A disposable syringe tip slides sideways into the foot of a pipette handle, and this spring holds its flange down on a ledge. Heights are from the ledge, lengths from the tip's axis.

- Flange: 21 mm across, 2 mm thick.
- Room above it: a groove 23.8 mm wide, from 10.5 mm in front of the axis to 6.5 mm behind it, with its roof 2.85 mm above the ledge.
- The plunger's 4.5 mm shank passes through the middle and comes in from the back with the tip.
- Filling pulls the flange up with about 10 N; it must stay seated.
- Going in and out, the flange rides over pips 0.4 mm high. The spring must take this at every tip change without setting.
- The handle is wiped with alcohol. 5,000 a year.

There is only 0.85 mm between flange and roof, so a coil is out and a bowed leaf fits. I blank a U from hard 301 stainless strip, 0.25 mm thick, and bow it. The U is open to the back for the shank, with 14 mm between its legs.

Each leg is 4.7 mm wide. Its ends bear on the roof, 10.2 mm in front of the crest and 6.2 mm behind it, and the crest presses on the flange. Both legs together give 29 N/mm. The seated flange pushes the crest up 0.45 mm, so the hold is 13 N against the 10 N pull.

On the pips the deflection is 0.85 mm and the force 25 N. Bending stress is then 47.5 N mm / 0.049 mm³ = 970 MPa a leg, which calls for hard spring strip. The leaf is still 0.2 mm short of flat there. The bend has an inner radius of 3 mm, twelve thicknesses, which is gentle on hard strip.

CAD program (build123d, mm):

```python
"""Flange spring. A U of strip whose bowed legs press the tip's flange on its ledge; its front part lies on z = 0"""

from math import atan2, degrees, hypot, radians
from build123d import *

GROOVE_H = 1.3
LEAF_T, LEAF_R, LEAF_FRONT, LEAF_REAR, LEAF_HALF, LEAF_GAP, LEAF_BASE = 0.25, 3, 10.2, 6.2, 11.7, 7, 3
LEAF_SLOPES = [degrees(atan2(GROOVE_H - LEAF_T, run)) for run in (LEAF_FRONT, LEAF_REAR)]


def leaf_blank():
    """Outline of the flange spring in the flat, as (x, y, corner radius); the bend lies on x = 0."""
    front, rear = (hypot(run, GROOVE_H - LEAF_T) for run in (LEAF_FRONT, LEAF_REAR))
    half = [(LEAF_BASE - front, LEAF_GAP, 3), (rear, LEAF_GAP, 0.8), (rear, LEAF_HALF, 0.8), (-front, LEAF_HALF, 0.8)]
    return half + [(x, -y, r) for x, y, r in half[::-1]]


angle = sum(LEAF_SLOPES)
allowance = radians(angle) * (LEAF_R + LEAF_T / 2)
with BuildSketch() as blank:
    with BuildLine():
        FilletPolyline([p[:2] for p in leaf_blank()], radius=[p[2] for p in leaf_blank()], close=True)
    make_face()
hinge = Axis((-allowance / 2, 0, LEAF_R + LEAF_T), (0, -1, 0))
with BuildPart() as tips:
    extrude(blank.sketch, LEAF_T, dir=(0, 0, 1))
    split(bisect_by=Plane.YZ.offset(allowance / 2))
with BuildPart() as spring:
    extrude(blank.sketch, LEAF_T, dir=(0, 0, 1))
    split(bisect_by=Plane.YZ.offset(-allowance / 2), keep=Keep.BOTTOM)
    revolve(spring.faces().group_by(Axis.X)[-1], hinge, angle)
    add(tips.part.translate((-allowance, 0, 0)).rotate(hinge, angle))

result = spring.part
```
